Passers-by use a 10.1-inch touchscreen in the side of a delivery vehicle, and a frame has to lead the eye and the rain from the skin to the glass. The skin is 4 mm thick, leans 3 degrees inward toward its top and has an opening 180 mm wide, 264 mm high and 12 mm in its corners; measured from its outer face, the centre of the screen's front lies 23 mm deeper, tilted 7 degrees so that its upper edge is the deepest. The screen's case measures 174 × 254 mm and its picture 136 × 217 mm, all of which must stay in view; a bracket of its own carries it, so the frame only covers and seals, in sun and rain, on 200 vehicles a year.

The tilt makes this a frame of uneven depth, reaching about 7 mm behind the skin's face at the bottom and 39 mm at the top. At 200 a year I print it in PA12 and paint it, which saves a mould.

A flange of 190 × 274 mm lies on the skin and laps the opening by 5 mm all round, which hides the cut edge and gives room for adhesive. It is 2.35 mm thick. Behind it a neck of 174 × 258 mm passes the opening with 3 mm of play on each side.

The neck's walls are about 3 mm thick and open toward the viewer by 2 degrees; only the inner face of the lower wall opens by 10, which thickens that wall to about 4.6 mm at the glass. Inside they leave some 165 mm of width at the glass, well clear of the picture. The rear edge is cut along the screen's own tilted plane, so the case can be bonded flat to it. At the lower edge it laps the case by about 1.9 mm, and the adhesive's fillet adds to the sealing.

The 10 degrees are there to shed the rain. The skin leans by 3 degrees, so a lower wall that opened by only 2, like the others, would fall 1 degree back toward the glass; water would stand on the joint, and the wall would lap the case by only 0.4 mm. At 10 degrees it falls 7 degrees outward.

The part in CadQuery (millimetres):

```python
"""Screen bezel."""

import cadquery as cq

BOND = 0.15
SCREEN_HOLE = (180, 264, 12)
SCREEN_TILT = 7
SILL_DRAFT = 10  # of the lower wall's inner face, which sheds the rain though the skin leans by 3


def centred(w, h, r):
    return cq.Sketch().rect(w, h).vertices().fillet(r)


def drafted(sketch, start, end, draft=2):
    """Extrudes a sketch between two heights; it narrows toward the end."""
    return cq.Workplane("XY", origin=(0, 0, start)).placeSketch(sketch).extrude(end - start, taper=draft)


SCREEN_SEAT = cq.Location((0, 0, -23), (-SCREEN_TILT, 0, 0))  # the screen's glass, within the bezel

w, h, r = SCREEN_HOLE
sill = cq.Location((0, 6 - h / 2, 2.8), (SILL_DRAFT - 90, 0, 0))
opening = drafted(centred(w - 12, h - 12, r - 5), 3, -60).cut(
    cq.Workplane(cq.Plane(sill)).rect(300, 400).extrude(-80)  # leaves the lower wall its fall
)
flange = (
    cq.Workplane("XY", origin=(0, 0, BOND))
    .placeSketch(centred(w + 10, h + 10, r + 5))
    .extrude(2.5 - BOND)
)
result = (
    drafted(centred(w - 6, h - 6, r - 2), BOND, -60)
    .union(flange)
    .cut(opening)
    .cut(cq.Workplane(cq.Plane(SCREEN_SEAT)).rect(300, 400).extrude(-80))
)
```
